- Job: one of three equal electrolytic capacitors that steady the 80 V DC bus of a spindle converter. Each has 470 µF and is rated 100 V. Braking lifts the bus to 85 V, and a trip acts at about 93 V.
- Datum: the capacitor's centre on the board's top face. The board is 1.6 mm thick, with two 1.1 mm holes at 3.75 mm to either side.
- The next capacitor's centre is 17.3 mm away, in a straight row.
- There is 36 mm of free height above the board.
- A shrunk insulating film, 0.2 mm thick, covers the side and wraps both ends. It leaves an 11 mm round window in the middle of each end.
- If the capacitor fails, its gas must escape upward.
- Still air at up to 40 °C.
- Quantity: 3,000 a year.

Three capacitors have to share a row at 17.3 mm pitch, so an 18 mm can is out. I take 16 mm over the film, which leaves 1.3 mm between neighbours. The metal itself is 15.6 mm across.

Standing up, the can covers 201 mm² of board. Lying down it would take 16 x 26 = 416 mm². With its film it is 26 mm high, and 10 mm stays free above it for gas.

The can is deep-drawn from 1050 aluminium, and a groove is then rolled in 3 mm above the board. The groove is 0.5 mm deep and grips the rubber bung that closes the can. Can, winding, bung and leads are shaped here as one body.

Four scores, 0.3 mm wide and 0.15 mm deep, meet at the centre of the top, so that it tears there under pressure. Each is 5.2 mm long and ends 0.3 mm inside the film's window, so the film doesn't cover the vent.

The 0.8 mm leads have 0.15 mm of play all round in their holes and stand 1.4 mm out below the board for soldering.

CAD program (build123d, mm):

```python
"""Bus capacitor."""

from collections import namedtuple
from build123d import *

UNDER = (Align.CENTER, Align.CENTER, Align.MAX)
TAIL = 3  # leads end this far below the board's top
Can = namedtuple("Can", "d h window pitch lead hole scores")
BUS_CAN = Can(16, 26, 11, 7.5, 0.8, 1.1, 4)
SLEEVE_T, CAN_EDGE_R, CAN_BEAD_Z, CAN_BEAD_R, CAN_BEAD_DEPTH, CAN_SCORE = 0.2, 1, 3, 1, 0.5, (0.3, 0.15)


def row(count, pitch):
    return [(k - (count - 1) / 2) * pitch for k in range(count)]


def can_section(can, inset):
    """Half section of an electrolytic with its rolled bead, inset from the outside of the sleeve."""
    with BuildSketch(Plane.XZ) as half:
        with Locations((0, inset)):
            Rectangle(can.d / 2 - inset, can.h - 2 * inset, align=Align.MIN)
        fillet(half.vertices().group_by(Axis.X)[-1], CAN_EDGE_R - inset)
        with Locations((can.d / 2 + CAN_BEAD_R - CAN_BEAD_DEPTH, CAN_BEAD_Z)):
            Circle(CAN_BEAD_R + inset, mode=Mode.SUBTRACT)
    return half.sketch


can = BUS_CAN

# Can, winding and bung are drawn as one with the leads; in the real part these join the winding's foils, and the bung keeps them off the can
with BuildPart() as body:
    revolve(can_section(can, SLEEVE_T), Axis.Z)
    with BuildSketch(Plane.XY.offset(can.h - SLEEVE_T)):  # pressure vent
        with PolarLocations(0, can.scores, 30):
            Rectangle(can.window / 2 - CAN_SCORE[0], CAN_SCORE[0], align=(Align.MIN, Align.CENTER))
    extrude(amount=-CAN_SCORE[1], mode=Mode.SUBTRACT)
    with Locations(*[(x, 0, SLEEVE_T) for x in row(2, can.pitch)]):
        Cylinder(can.lead / 2, TAIL + SLEEVE_T, align=UNDER)

result = body.part
```
